- Keeps dripping release agent off a horizontal servo motor on a moving carriage.
- Datum: where the motor's axis meets the carriage's rear face; sizes run rearward and up.
- The motor ends at 344 mm. Its plugs rise 68.5 mm above the axis.
- The carriage's top edge, 18.5 mm deep, lies ahead of the datum; a landing plate on it reaches 89.5 mm up. The edge needs cover wherever nothing has to pass above it.
- Two side plates, 120.7 mm apart inside, will follow the roof's line and be joined to it.
- A damper on a tongue comes down onto the landing plate. The damper is 43 mm across and reaches 14.5 mm behind the datum. The tongue is 50 mm wide, centred 15 mm to one side, reaches 14 mm behind the datum and sinks to 110 mm above the axis.
- It carries only its own weight. 50 a year.

Water must run off and the damper must get through; those two needs shape the roof. It is one strip of 2.66 mm DC01, laser-cut, 120.7 mm wide to fit between the side plates, and bent three times.

It starts 18 mm ahead of the datum and 139 mm up, over the carriage's edge, and falls to 137 mm at 26 mm. From there it slopes down to 87 mm, which it reaches 85 mm behind the datum, and falls gently on to 79 mm at 324 mm. At that low end it is still nearly 8 mm above the height of the motor's plugs. The last bend turns it down to a drip edge at 351 mm, 7 mm past the motor, so drops fall clear.

If the front 44 mm and the 239 mm over the motor were level, agent would stand on them. So the first falls by 2 mm, or 2.6°, and the second by 8 mm, or 1.9°; the side plates follow the same line. The notch is cut 5.3 mm down from the front edge's height. A cut of only the sheet's 2.66 mm would leave a skin of the sloping sheet, up to 1.6 mm thick, in the damper's way.

The tongue sinks below the roof's front part, so that part is notched from its front edge. The notch is 62 mm wide and ends at 17 mm. That leaves 6 mm beside the tongue, 3 mm behind it and 2.5 mm behind the damper. Some drips can enter there, close to the carriage's face; that is the price of letting the damper through.

The model, in CadQuery:

```python
"""Hood roof."""

import cadquery as cq

GAUGE_12 = 2.66
Y_DRIVE_Y = -15
HOOD_W = 126
HOOD_T = GAUGE_12
HOOD_R = 3
Y_HOOD_ROOF = [(-18, 139), (26, 137), (85, 87), (324, 79), (351, 54)]  # falls all the way, so that no agent stands on it
HOOD_NOTCH_W, HOOD_NOTCH_X = 62, 17  # lets the top buffer down onto the carriage


def strip(path, t, r):
    """The section of bent sheet that lies to the left of a path, as corners (u, v, radius)."""
    ways = [cq.Vector(b[0] - a[0], b[1] - a[1]).normalized() for a, b in zip(path, path[1:])]
    near, far = [], []
    for (u, v), a, b in zip(path, ways[:1] + ways, ways + ways[-1:]):
        mitre, turn = (a + b) * (t / (1 + a.dot(b))), a.cross(b).z
        radii = (0, 0) if abs(turn) < 1e-9 else (r + t, r) if turn > 0 else (r, r + t)
        near.append((u, v, radii[0]))
        far.append((u - mitre.y, v + mitre.x, radii[1]))
    return near + far[::-1]


nose, top = Y_HOOD_ROOF[0]
corners = strip(Y_HOOD_ROOF[::-1], HOOD_T, HOOD_R)

roof = (
    cq.Workplane("XZ")
    .polyline([(u, v) for u, v, r in corners])
    .close()
    .extrude(HOOD_W / 2 - HOOD_T, both=True)
)
for u, v, r in corners:
    if r:
        roof = roof.edges(cq.selectors.NearestToPointSelector((u, 0, v))).fillet(r)

# The notch is cut deeper than the sheet's thickness, because the sheet falls along it
notch = (
    cq.Workplane("XY", origin=(nose - 10, -Y_DRIVE_Y - HOOD_NOTCH_W / 2, top - 2 * HOOD_T))
    .box(HOOD_NOTCH_X - nose + 10, HOOD_NOTCH_W, 2 * HOOD_T + 1, centered=False)
    .edges("|Z")
    .fillet(6)
)

result = roof.cut(notch)
```
